Design the case for a cargo drone's three flight computers; we build 20 a year. Their motion sensors must be shielded from the rotors, which shake the frame at 34 Hz in hover.

The case sits on four gel mounts, each with a stiffness of 0.5 N/mm and an M4 thread in its top. Measured from the middle between them, the mounts are at ±122 mm across the aircraft and ±24 mm along it.

Each board is 60 × 56 mm, with holes for 2.9 mm screws at ±26 and ±24 mm from its centre. Allow 5 mm below a board and 18 mm above it. Plugs go in from the top, through a flat lid that someone else is drawing.

Boards, lid and screws weigh about 150 g. An arm's tube passes 16 mm under the mounts' tops, and there is 65 mm of room toward the nose.

The four mounts together give 2 N/mm. For good isolation the case should ring well below 34 Hz, and with about 240 g on them it rings at √(2000 / 0.24) / 2π = 14.5 Hz. So the case may weigh about 90 g, and 2.5 mm walls in printed PA12 come out there. Printing also builds the bosses in, with no tool to pay for.

The boards lie side by side, 68 mm apart, in a tray of 222 × 72 mm. Its floor runs on to 259 mm, and these ends carry the mounts' holes outside the walls, where a screwdriver reaches them.

Bosses hold the boards 9 mm up, 6.5 mm clear of the floor. Their pilot holes go right through. The walls are 30 mm high, which leaves 19 mm above a board. Four corner bosses take the lid's screws. Nothing hangs below the floor, so the arm's tube stays clear.

CAD program (build123d, mm):

```python
"""Avionics case."""

from functools import cache
from build123d import *

CASE_L = 222
CASE_W = 72
CASE_H = 30
CASE_WALL = 2.5
CASE_R = 5
BOARD_Z = 9
BOSS_D = 7
BUFFER_D = 15
BUFFER_X = 122
BUFFER_Y = 24
LID_SCREW_X = 106
LID_SCREW_Y = 31
PILOT_D = 2.3
FLIGHT_HOLES = (26, 24)
FLIGHT_PITCH = 68
CLEAR = {3: 3.2, 4: 4.5, 5: 5.5, 6: 6.6, 8: 9, 10: 11}
DOWN = (Align.CENTER, Align.CENTER, Align.MAX)
CORNERS = ((1, 1), (-1, 1), (-1, -1), (1, -1))


def four(x, y):
    return [(i * x, j * y) for i, j in CORNERS]


FLIGHT_X = (-FLIGHT_PITCH, 0, FLIGHT_PITCH)
FLIGHT_SCREWS = [(at + x, y) for at in FLIGHT_X for x, y in four(*FLIGHT_HOLES)]


@cache
def make_avionics_case():
    """Holds the three flight boards side by side, on four gel mounts that ring at 14 Hz, well under the rotors' 34."""
    with BuildPart() as case:
        with BuildSketch():
            RectangleRounded(2 * BUFFER_X + BUFFER_D, CASE_W, CASE_R)
            with Locations(*four(BUFFER_X, BUFFER_Y)):
                Circle(CLEAR[4] / 2, mode=Mode.SUBTRACT)
        extrude(amount=CASE_WALL)
        with BuildSketch():
            RectangleRounded(CASE_L, CASE_W, CASE_R)
            offset(amount=-CASE_WALL, mode=Mode.SUBTRACT)
            with Locations(*four(LID_SCREW_X, LID_SCREW_Y)):
                Circle(BOSS_D / 2)
        extrude(amount=CASE_H)
        with Locations(*((x, y, BOARD_Z) for x, y in FLIGHT_SCREWS)):
            Cylinder(BOSS_D / 2, BOARD_Z, align=DOWN)
            Hole(PILOT_D / 2)
        with Locations(*((x, y, CASE_H) for x, y in four(LID_SCREW_X, LID_SCREW_Y))):
            Hole(PILOT_D / 2, BOARD_Z)
    return case.part


result = make_avionics_case()
```
